Two of these arms carry the bar of a needle rake that pierces powder sacks, swinging it about a 28 mm shaft; the 20 mm bar lies 130 mm to one side of the shaft's axis and 11 mm above it. Both joints are permanent, and piercing puts up to 90 N m on the pair. The arms work among the powder and must not rust into it, each passes through an 18 mm wide slot in a plate as it moves, and the year's need is 2,400.

Rust and powder settle the material: 304 stainless, like a flat link, laser-cut from 10 mm plate. That leaves 4 mm on each side in the slot. After welding to shaft and bar it is pickled and then passivated, since the weld's heat spoils the skin and only pickling takes the spoilt layer off.

The holes are 28.2 and 20.2 mm, 0.2 mm over the bars, so these slide in. That play lets the plate lean by about 1.1°, or 2.5 mm from one hole to the other, so a jig holds it square for welding. Round the shaft the eye is 46 mm across and round the bar 38 mm, which leaves 8.9 mm of metal at both.

The body between them is 38 mm wide. Even if one arm took the full 90 N m, 10 × 38² / 6 = 2,410 mm³ would see 37 MPa. Where the body runs into the larger eye the corners are filled with 10 mm radii, because the moment is greatest there.

The part in CadQuery (millimetres):

```python
"""Rake arm."""

import math

import cadquery as cq

SHAFT_D = 20
PLATE_T = 10
TINE_R = 130
RAKE_BAR_AT = (-TINE_R, 11)
RAKE_SHAFT_D = 28
RAKE_HUB_D = 46
WELD_GAP = 0.2
ARM_W = 38

end = RAKE_BAR_AT
along = cq.Plane(origin=(end[0] / 2, end[1] / 2, 0), xDir=(*end, 0), normal=(0, 0, 1))
hub = cq.Workplane("XY").circle(RAKE_HUB_D / 2).extrude(PLATE_T)

arm = (
    cq.Workplane(along)
    .slot2D(math.hypot(*end) + ARM_W, ARM_W)
    .extrude(PLATE_T)
    .union(hub)
)

# the two corners where the arm runs into the hub
near_hub = cq.Vector(end[0] / 4, end[1] / 4, PLATE_T / 2)
arm = arm.edges("|Z").sort(lambda e: (e.Center() - near_hub).Length)[:2].fillet(10)

result = (
    arm.faces(">Z")
    .workplane(origin=(0, 0, 0))
    .hole(RAKE_SHAFT_D + WELD_GAP)
    .pushPoints([RAKE_BAR_AT])
    .hole(SHAFT_D + WELD_GAP)
)
```
